Please design the plate that ties together the inside of a chair's tilt housing. Positions run forward from the column's axis, heights up from the mouth of the lift's socket. The housing is a steel channel, 66 mm wide outside and 60 inside. From 66 to 138 mm forward its walls end at height 35.5; further back they reach lower. The plate must steady the lift's socket, a 36 mm steel tube on the axis that ends at height 38. It must also take a spring's upward push of 3.4 kN, 98 mm forward, which arrives through a steel seat 60 mm across and 4 mm thick. A 17 mm spigot centres that spring. A release lever's heel rests on the plate's top, at height 35.5, and its tail, 24 mm wide, dips 1 mm below that level between 23 and 30 mm forward. We need 20,000 a year.

One flat blank does all of this: 3 mm S355, cut in a single stroke and welded to housing and socket. It runs from 24 mm behind the axis to 134 mm ahead.

The rear part is 59.6 mm wide and fits between the walls with 0.2 mm of play a side. From 70 mm forward it widens to 66 mm and lies against the walls' lower edges. The spring's 3.4 kN therefore goes into the walls by contact, and the welds are left to carry the socket's sideways load. The spring's seat is thicker than the plate and takes most of the bending between the walls.

A 36.2 mm hole holds the socket and a 17.4 mm hole the spigot. A 27 × 11 mm window lets the lever's tail dip, and leaves a 4.6 mm web beside the socket's hole.

The model, in FreeCAD:

```python
"""Bridge. Steadies the socket's top and takes the spring's thrust; its wide front lies against the lower edges of the housing's walls. z = 0 is its underside, at height 32.5."""

import FreeCAD as App
import Part
from FreeCAD import Vector

SHEET = 3
NOSE = (98, 49.5)
HOUSING_W = 66
SOCKET_D = 36
BRIDGE_Y = (-24, 70, 134)
BRIDGE_PLAY = 0.2
BRIDGE_WINDOW = (27, 11, 28.2)
SPRING_SPIGOT = 17


def upright_edges(shape):
    return [e for e in shape.Edges if e.BoundBox.ZLength > SHEET / 2]


(rear, step, front), wide, narrow = BRIDGE_Y, HOUSING_W / 2, HOUSING_W / 2 - SHEET - BRIDGE_PLAY
side = [(narrow, rear), (narrow, step), (wide, step), (wide, front)]
outline = [Vector(x, y, 0) for x, y in side + [(-x, y) for x, y in side[::-1]]]
bridge = Part.Face(Part.makePolygon(outline + outline[:1])).extrude(Vector(0, 0, SHEET))
bridge = bridge.makeFillet(
    1.5, [e for e in upright_edges(bridge) if abs(e.CenterOfMass.y - step) < 0.01]
)
bridge = bridge.makeFillet(
    3,
    [e for e in upright_edges(bridge) if min(abs(e.CenterOfMass.y - y) for y in (rear, front)) < 0.01],
)

socket_hole = Part.makeCylinder(SOCKET_D / 2 + 0.1, SHEET)
spigot_hole = Part.makeCylinder(SPRING_SPIGOT / 2 + 0.2, SHEET, Vector(0, NOSE[0], 0))
# the release lever's tail dips in here
length, width, window_y = BRIDGE_WINDOW
window = Part.makeBox(length, width, SHEET, Vector(-length / 2, window_y - width / 2, 0))
window = window.makeFillet(1.5, upright_edges(window))

result = bridge.cut(socket_hole).cut(spigot_hole).cut(window)
Part.show(result)
```
